- The moving half of a drone arm's hinge; it folds 90° down. 480 a year.
- Datum: joint face on the arm's axis, z outward, y up.
- Fork: slot 15.2 mm wide, 18 deep. An 8 mm pin crosses it at y -12, z -9, in a bush 10 outside, 15 long. The fork's face is 30 wide and reaches up to y 22.
- Arm tube: 40 mm carbon, bonded, starting at z 10. M5 screws from above and below at z 59 may not enter its bore.
- Locking sleeve: bore 49, slides over the joint and tightens against this piece at z 11. A 46 × 1.5 O-ring must drag in it.
- Five leads pass in a 20 mm bush at y 7.
- Load: 471 N upward, 522 mm beyond the pin, so 246 N m, varying in flight. Rain.

Thrust presses the upper faces together and pulls on the pin. With contact 30 mm above the pin, that is 246 / 0.03 = 8.2 kN. The tongue is 15 mm thick with an end radius of 8 mm, so beside the bush 6 × 15 = 90 mm² remain: 91 MPa. The load varies, so I take 7075-T6.

The piece is turned with a stub, from which the tongue is milled. It stands on a floor 10 mm thick. A sharp root would start a crack, and a fillet would foul the fork's cheeks, so an R2 groove sunk in the face rounds it on all four sides. Without the groove along the lower edge at y -20, 15 mm of the root would stay sharp there, and thrust stretches the arm's underside. This groove has its middle at y -22. It reaches y -24 and the head's rim is at 24.45, so by itself it would leave a lip about 0.5 mm thin in the sleeve's way: between the side grooves, the face is milled 2 mm deep from y -22 out through the rim.

The head is 48.9 mm, a close guide for the sleeve, with the O-ring's groove in it, and a 54 mm shoulder stops the sleeve at z 11. Behind, a 40.1 mm socket takes the tube 56 mm deep. The waist is thinned to 45 mm, and a 52 mm collar gives the M5 screws their thread.

The model, in build123d:

```python
"""Fold tongue. The half that swings down with the arm. Thrust presses its face on the fork's, above the pin."""

from build123d import *

LEAD_IN = 0.5
SIDES = (1, -1)
ARM_D = 40
ARM_SEAT = ARM_D + 0.1
PIN_Y = -12
PIN_Z = -9
TONGUE_W = 15
TONGUE_R = 8
BUSH_D = 10
WAY_Y = 7
FOLD_WAY_D = 20
SLEEVE_BORE = 49
SLEEVE_TO = 11
HEAD_D, SHOULDER_D, SHOULDER_L, WAIST_D, TONGUE_COLLAR_D, TONGUE_COLLAR, TONGUE_FLOOR = SLEEVE_BORE - 0.1, 54, 3, 45, 52, (52, 66), 10
TONGUE_ROOT_R = 2  # the tongue's root is rounded on all four sides by a groove in the joint's face, which leaves the fork's cheeks their room
DRAG_D, DRAG_GROOVE = 46.5, (4, 6)  # an O-ring 46 x 1.5 here keeps the sleeve from shaking loose
TONGUE_BOLT = sum(TONGUE_COLLAR) / 2


def aim(at, way):
    """A place whose z points that way."""
    return Location(Plane(at, z_dir=way))


def section(points):
    """Half the section of a round piece: (diameter, z) all round."""
    return Plane.XZ * Face(Wire.make_polygon([(d / 2, z) for d, z in points]))


def drill(d, depth, at, way, point=False):
    """What a drill takes from a point of the surface inward."""
    tip = [(0, depth + 0.3 * d)] if point else [(0, depth)]
    return aim(at, way) * Solid.revolve(section([(0, 0), (d, 0), (d, depth), *tip]), 360, Axis.Z)


TONGUE_OUTLINE = [(HEAD_D - 1, 0), (HEAD_D, LEAD_IN), (HEAD_D, SLEEVE_TO), (SHOULDER_D, SLEEVE_TO), (SHOULDER_D, SLEEVE_TO + SHOULDER_L), (WAIST_D, SLEEVE_TO + SHOULDER_L),
                  (WAIST_D, TONGUE_COLLAR[0]), (TONGUE_COLLAR_D, TONGUE_COLLAR[0]), (TONGUE_COLLAR_D, TONGUE_COLLAR[1] - LEAD_IN), (TONGUE_COLLAR_D - 1, TONGUE_COLLAR[1])]
TONGUE_ROOT = [Vector(s * (TONGUE_W / 2 + TONGUE_ROOT_R), y) for s in SIDES for y in (-SHOULDER_D / 2, PIN_Y + TONGUE_R + TONGUE_ROOT_R)[::s]]


def cross_hole(d, z):
    """For upright screws through a collar and the arm's tube."""
    return drill(d, SHOULDER_D, (0, SHOULDER_D / 2, z), (0, -1, 0))


end = TONGUE_COLLAR[1]
with BuildPart() as tongue:
    revolve(section([(0, 0), *TONGUE_OUTLINE, (ARM_SEAT + 1, end), (ARM_SEAT, end - LEAD_IN), (ARM_SEAT, TONGUE_FLOOR), (0, TONGUE_FLOOR)]), Axis.Z)
    revolve(section([(d, z) for d, ends in ((DRAG_D, DRAG_GROOVE), (HEAD_D, DRAG_GROOVE[::-1])) for z in ends]), Axis.Z, mode=Mode.SUBTRACT)
    with BuildSketch(Plane.YZ):
        with Locations((PIN_Y, PIN_Z)):
            Circle(TONGUE_R)
            Rectangle(2 * TONGUE_R, -PIN_Z, align=(Align.CENTER, Align.MIN))
            Circle(BUSH_D / 2, mode=Mode.SUBTRACT)
    extrude(amount=TONGUE_W / 2, both=True)
    for a, b in zip(TONGUE_ROOT, TONGUE_ROOT[1:]):
        add(drill(2 * TONGUE_ROOT_R, (b - a).length, a, b - a), mode=Mode.SUBTRACT)
    with Locations(*TONGUE_ROOT[1:-1]):
        Sphere(TONGUE_ROOT_R, mode=Mode.SUBTRACT)
    with BuildSketch(Plane.YZ):  # the groove along the lower edge is open through the rim, so that no thin lip stands in the sleeve's way
        with Locations((PIN_Y - TONGUE_R - TONGUE_ROOT_R, 0)):
            Circle(TONGUE_ROOT_R)
            Rectangle(SHOULDER_D, 2 * TONGUE_ROOT_R, align=(Align.MAX, Align.CENTER))
    extrude(amount=TONGUE_W / 2 + TONGUE_ROOT_R, both=True, mode=Mode.SUBTRACT)
    add(drill(FOLD_WAY_D, TONGUE_FLOOR + 1, (0, WAY_Y, 0), (0, 0, 1)), mode=Mode.SUBTRACT)
    add(cross_hole(5, TONGUE_BOLT), mode=Mode.SUBTRACT)  # M5 from each side; the screws end in the tube's wall, and leave its bore free for the sliding leads

result = tongue.part
```
